- Purpose: carries a cart's front right wheel and forms the right side of its lower shelf, back to the rear post. Right is as seen by someone who stands in front of the cart and faces it.
- Datum: the floor under the post's axis; forward and up are positive. The post is vertical, 25 mm in diameter.
- Shelf: seven 6.35 mm rods arrive from inboard. Their plane meets the post's axis at 279 up and rises 5 degrees forward. Along that slope the first rod is 25.4 from the post's axis, the others follow at 50.8 pitch. The rods' ends stop 6.5 mm short of the vertical plane through the post's axis.
- Wheel: a plug with its shoulder at 381 forward, 141 up; its body, 21.6 mm in diameter, rises 37 mm.
- A 25 mm cross tube arrives from inboard at 381 forward, 216 up. Guard feet, 9 mm, stand on top at 38 and 297 along the slope.
- Bending at the post: design for 81 Nm, the figure at the cart's most loaded corner.
- Wet-wiped cleanroom.
- 300 right-hand legs a year.

Foot and shelf side meet at the front corner, so a single 95 degree bend does both jobs with no weld at the corner.

- Tube of 304 stainless, 25 x 1.5 mm: 81,000 / 614 mm³ = 132 MPa at the post, against 205 MPa for welded 304. Its 22 mm bore takes the plug.
- The bend radius is 45 mm on the centre line. The bend then starts 333 mm from the post's axis along the slope, just where the edge of the foremost rod hole ends. A larger radius would put that hole in the bend.
- Seven 6.6 mm holes go through the inboard wall only. They lie at mid-height, where vertical bending stresses the wall least, and leave 0.25 mm for the rods.
- After bending, the rear end is coped to 25 mm for the post. The tube stops 6 mm short of the post's axis, which avoids feather edges on the saddle.

The model, in OpenSCAD:

```openscad
// Right front leg. The origin is on the post's axis, 279 mm above the floor.
// Forward is -Y, up is +Z and inboard is -X.

$fn = 96;

DEPTH = 406;
TUBE = 25;
TUBE_BEND = 45;
WALL = 1.5;
Y = (DEPTH - TUBE) / 2;
EAR = 6;  // a coped tube ends this far from the axis of the tube that it sits on
SHELF_Z = 279;
TILT = 5;
DECK_PITCH = 50.8;
DECK_RODS = 7;
DECK_HOLE = 6.6;
DISC_T = 6;
STEP_T = 12;
COLLAR_T = 3;
CASTER_H = 120;
R = TUBE / 2;
PLUG_Z = CASTER_H + STEP_T + DISC_T;
TUBE_Z = PLUG_Z + COLLAR_T;
DECK_Y = [for (i = [0 : DECK_RODS - 1]) -(i + 0.5) * DECK_PITCH];
RIGHT = -1;

FOOT_Z = TUBE_Z - SHELF_Z;
CORNER_Z = 2 * Y * tan(TILT);
TURN = 90 + TILT;
SETBACK = TUBE_BEND * tan(TURN / 2);  // from the corner to each end of the bend
eps = 0.01;

module deck_holes(hand, tilt = 0) {
    for (y = DECK_Y)
        rotate([-tilt, 0, 0])
            translate([hand * R, y, 0])
                rotate([0, -hand * 90, 0])
                    translate([0, 0, -eps])
                        cylinder(d = DECK_HOLE, h = 2 * WALL + eps);
}

// Rod bent along the leg's centre line, with both ends longer by extra.
module bent(d, extra = 0) {
    // upright
    translate([0, -2 * Y, FOOT_Z - extra])
        cylinder(d = d, h = CORNER_Z - SETBACK - FOOT_Z + extra + eps);

    // bend
    translate([0, -2 * Y + TUBE_BEND, CORNER_Z - SETBACK])
        rotate([90, 0, 90])
            rotate([0, 0, 180 - TURN])
                rotate_extrude(angle = TURN)
                    translate([TUBE_BEND, 0])
                        circle(d = d);

    // sloping rail
    rotate([-TILT, 0, 0])
        translate([0, -EAR / cos(TILT) + extra, 0])
            rotate([90, 0, 0])
                cylinder(d = d, h = (2 * Y - EAR) / cos(TILT) - SETBACK + extra + eps);
}

module leg(hand) {
    difference() {
        bent(TUBE);
        bent(TUBE - 2 * WALL, extra = 1);
        cylinder(r = R, h = 2 * TUBE, center = true);  // cope for the post
        deck_holes(hand, TILT);
    }
}

leg(RIGHT);
```
